- What it closes: top, slope and front of a box, 80 mm wide, round a belt drive in a dental mill. Service staff take it off to tension the belt.
- Datum: the box's lower left front edge; x right, y rear, z up.
- The lips it rests on: a level face at z 96, from y 150 forward to about y 20; a slope down to about z 38; an upright face 1 mm behind y 0.
- M3 nuts in the lips, at x 7.5 and 72.5: on top at y 26 and 142, in front at z 7.
- A tilting frame passes 2 mm to the left of the box, so nothing may overhang there by more than 1 mm.
- Abrasive ceramic dust settles on it and is brushed off. No load but hands.
- 1,000 a year.

One folded sheet covers all three faces, so there is no seam on top where dust settles. Galvanised steel, 0.9 mm thick, needs no painting after cutting, which saves a step on a part that carries no load.

- Two bends, 72° and 18°, follow the lips. Both have a 1.5 mm inside radius.
- The faces measure about 131, 61 and 38 mm along the sheet. It is exactly 80 mm wide, so it does not overhang toward the frame.
- Six 4 mm holes give M3 screws 0.5 mm all round. That takes up the error of two bends between the top and front holes.
- The four outer corners are clipped by 3 mm, so they do not catch hands or a brush.
- The front edge stops 0.3 mm above the box's foot, so the cover seats on its lips and not on the base.

CAD program (OpenSCAD, mm):

```openscad
// Side cover. The brief's datum, the box's lower left front corner, lies here at x 92, y -57, z 0.

$fn = 96;

COVER_HOLE = 4;
COVER_T = 0.91;
BEND_R = 1.5;
SEAM = 0.3;
CORNER = 3;
BASE_Y = [-57, 65];
SIDE_X = [92, 172];
SIDE_BACK = 93;
SIDE_TOP = 97;
SIDE_SCREW_X = [99.5, 164.5];
TOP_SCREW_Y = [-31, 85];
LOW_SCREW_Z = 7;

eps = 0.01;
RUNOUT = 10;  // the bent outline runs past the ends of the sheet

// The side's outline in y and z, closed well behind and below the sheet.
module outline() {
    polygon([
        [SIDE_BACK + RUNOUT, SIDE_TOP],
        [-38, SIDE_TOP],
        [BASE_Y[0], 38.5],
        [BASE_Y[0], SEAM - RUNOUT],
        [SIDE_BACK + RUNOUT, SEAM - RUNOUT]
    ]);
}

// The section of the bent sheet.
module strip(t) {
    intersection() {
        difference() {
            offset(r = BEND_R + t) offset(delta = -BEND_R - t) outline();
            offset(r = BEND_R) offset(delta = -BEND_R - t) outline();
        }
        translate([BASE_Y[0] - eps, SEAM])
            square([SIDE_BACK - BASE_Y[0] + eps, SIDE_TOP - SEAM + eps]);
    }
}

// A cutter for one corner of the sheet, from z = 0 up.
module clip() {
    linear_extrude(COVER_T + 2 * eps)
        polygon([[-eps, -eps], [CORNER + eps, -eps], [-eps, CORNER + eps]]);
}

module hole() {
    cylinder(d = COVER_HOLE, h = COVER_T + 2 * eps);
}

// A folded cover with its four corners clipped.
module cover() {
    difference() {
        translate([SIDE_X[0], 0, 0])
            rotate([90, 0, 90])
                linear_extrude(SIDE_X[1] - SIDE_X[0])
                    strip(COVER_T);

        for (i = [0, 1]) {
            translate([SIDE_X[i], SIDE_BACK, SIDE_TOP - COVER_T - eps])
                mirror([i, 0, 0])
                    mirror([0, 1, 0])
                        clip();
            translate([SIDE_X[i], BASE_Y[0] + COVER_T + eps, SEAM])
                mirror([i, 0, 0])
                    rotate([90, 0, 0])
                        clip();
        }
    }
}

difference() {
    cover();

    for (x = SIDE_SCREW_X) {
        for (y = TOP_SCREW_Y)
            translate([x, y, SIDE_TOP - COVER_T - eps])
                hole();
        translate([x, BASE_Y[0] + COVER_T + eps, LOW_SCREW_Z])
            rotate([90, 0, 0])
                hole();
    }
}
```
